- It carries four circuit boards above the battery in a robot's power box, and takes the heat of three of them.
- Datum: the box's centre plane, the middle of the boards' row, and the box floor. Plus is to the robot's left, and rearward.
- Box sides: inner faces 427 mm apart. M5 screws come through them 39 mm ahead of and behind the middle, 161.5 mm up.
- Boards: 96 × 84 mm, centred at ±52 and ±156 mm, undersides 191.5 mm up, M3 screws on 86 × 74 mm.
- Heat sinks, 16.1 mm high, with thermal pads squeezed to 0.4 mm on top, lie under the boards at −156, −52 and +156 mm, 4 mm ahead of their middles. Each has two M3 threads below, at (+25, +15.5) and (−25, −15.5) mm from its own middle.
- The battery, 250 mm wide, passes below at up to 156.5 mm.
- Cables need the space beyond 65 mm ahead of the middle and 70 mm behind it.
- Under 1 kg, shaken on rough ground.
- 300 a year.

The shelf is also a heat spreader, so it is 1.5 mm 5052 aluminium and stays bare: paint under the heat sinks would hold the heat back. It is one laser-cut blank with four bends.

The end flanges go between the box sides. They measure 426 mm over their outer faces, 1 mm less than the box inside: at the full 427 mm, paint and bending tolerance could keep the shelf out. The screws draw the box sides in against the flanges. They reach 21 mm below the sheet and hold two clinch nuts each, so the screws go in from outside with nobody reaching into the box. The flanges also pass heat to the sides.

A flat sheet 419 mm long would drum, so the front and rear edges are turned down as 10 mm lips. Their lower edges are 161.5 mm above the floor, which leaves 5 mm over the battery as it slides out.

Sixteen 4.2 mm holes take pressed-in posts for the boards. Six 3.4 mm holes let screws pull the heat sinks down from below. The shelf is 128 mm deep, inside the space that the cables leave.

The part in build123d (millimetres):

```python
"""Shelf. Carries the four boards. Origin on the underside of its sheet, in the middle, 173.5 above the box floor; x runs to the left, y rearward.
SHELF_Y and SHELF_SCREWS count from the robot's middle, 354 ahead of the origin."""

import math
from build123d import *

SIDES = (1, -1)  # left, right
SKIN, SKIN_R = 1.5, 2
SKIN_OUT = SKIN + SKIN_R
BOX_X = 215
BOX_IN = BOX_X - SKIN
FLANGE_L = 19
SHELF_Y = (290, 418)
SHELF_SCREWS = (315, 393)
BOARD_HOLES = (86, 74)
BOARD_X = {"left": 156, "control": 52, "actuators": -52, "right": -156}
BOARD_Y = sum(SHELF_Y) / 2
SINK_W = 36
SINK_Y = -4
SINK_LEG = 5
SINK_SCREW = 25
CLEAR = {3: 3.4, 5: 5.5, 6: 6.6, 8: 9, 10: 11}  # clearance holes by thread
CLINCH_HOLE, POST_HOLE = {5: 6.4, 6: 8.7}, {3: 4.2, 5: 7.1}


def outline(*corners):
    """A face through corners (x, y), or (x, y, radius) where it is rounded."""
    with BuildSketch() as face:
        Polygon(*[c[:2] for c in corners], align=None)
        for x, y, radius in (c for c in corners if len(c) == 3):
            fillet(face.vertices().sort_by_distance((x, y, 0))[0], radius)
    return face.sketch


def flange(face, a, b, angle, thick=SKIN, radius=SKIN_R):
    """The bend on edge a-b of a sheet that stands on the plane face, left of that edge, and the plane of the flange beyond it:
    its origin at b, x toward a, y away from the bend. A positive angle folds up."""
    start, end, up = face.from_local_coords(a), face.from_local_coords(b), face.z_dir
    way = (end - start).normalized()
    hinge = Axis(start + up * (thick + radius if angle > 0 else -radius), way * (-1 if angle > 0 else 1))
    edge = Face(Wire.make_polygon([start, end, end + up * thick, start + up * thick]))
    turn = Axis((0, 0, 0), hinge.direction)
    beyond = Plane(hinge.position + (end - hinge.position).rotate(turn, abs(angle)), x_dir=-way, z_dir=up.rotate(turn, abs(angle)))
    return Solid.revolve(edge, abs(angle), hinge), beyond


def leaf(face, a, b, angle, length, thick=SKIN, radius=SKIN_R, holes=(), cut_back=(0, 0)):
    """A bend with its flange, length long. holes: (distance from b, from the bend, diameter); cut_back: at b and at a."""
    bend, beyond = flange(face, a, b, angle, thick, radius)
    wide = math.dist(a, b)
    with BuildPart() as part:
        with BuildSketch(beyond):
            add(outline((0, 0), (wide, 0), (wide - cut_back[1], length, 2), (cut_back[0], length, 2)))
            for x, y, d in holes:
                with Locations((x, y)):
                    Circle(d / 2, mode=Mode.SUBTRACT)
        extrude(amount=thick)
        add(bend)
    return part.part


def plate(shape, thick, *holes):
    """A flat piece on z = 0 with round holes (x, y, diameter)."""
    with BuildPart() as part:
        with BuildSketch():
            add(shape)
            for x, y, d in holes:
                with Locations((x, y)):
                    Circle(d / 2, mode=Mode.SUBTRACT)
        extrude(amount=thick)
    return part.part


BOARD_CORNERS = [(s * BOARD_HOLES[0] / 2, t * BOARD_HOLES[1] / 2) for s in SIDES for t in SIDES]
DRIVERS = ("left", "actuators", "right")
SINK_HOLES = [(s * SINK_SCREW, s * (SINK_W - SINK_LEG) / 2) for s in SIDES]
FLANGE_HOLE = 10  # from a flange's bend to its clinch nuts
SHELF_PLAY = 0.5  # at each end, for paint and bending tolerance; the screws draw the box sides in
SHELF_HALF = BOX_IN - SHELF_PLAY - SKIN_OUT

half = (SHELF_Y[1] - SHELF_Y[0]) / 2 - SKIN_OUT
posts = [(x + u, v, POST_HOLE[3]) for x in BOARD_X.values() for u, v in BOARD_CORNERS]
sinks = [(BOARD_X[name] + u, SINK_Y + v, CLEAR[3]) for name in DRIVERS for u, v in SINK_HOLES]
with BuildPart() as shelf:
    add(plate(outline((-SHELF_HALF, -half), (SHELF_HALF, -half), (SHELF_HALF, half), (-SHELF_HALF, half)), SKIN, *posts, *sinks))
    for s in SIDES:
        add(leaf(Plane.XY, (s * SHELF_HALF, -s * (half - 1)), (s * SHELF_HALF, s * (half - 1)), -90, FLANGE_L, holes=[(half - 1 + y - BOARD_Y, FLANGE_HOLE, CLINCH_HOLE[5]) for y in SHELF_SCREWS]))
        add(leaf(Plane.XY, (s * (SHELF_HALF - 1), s * half), (-s * (SHELF_HALF - 1), s * half), -90, 10))

result = shelf.part
```
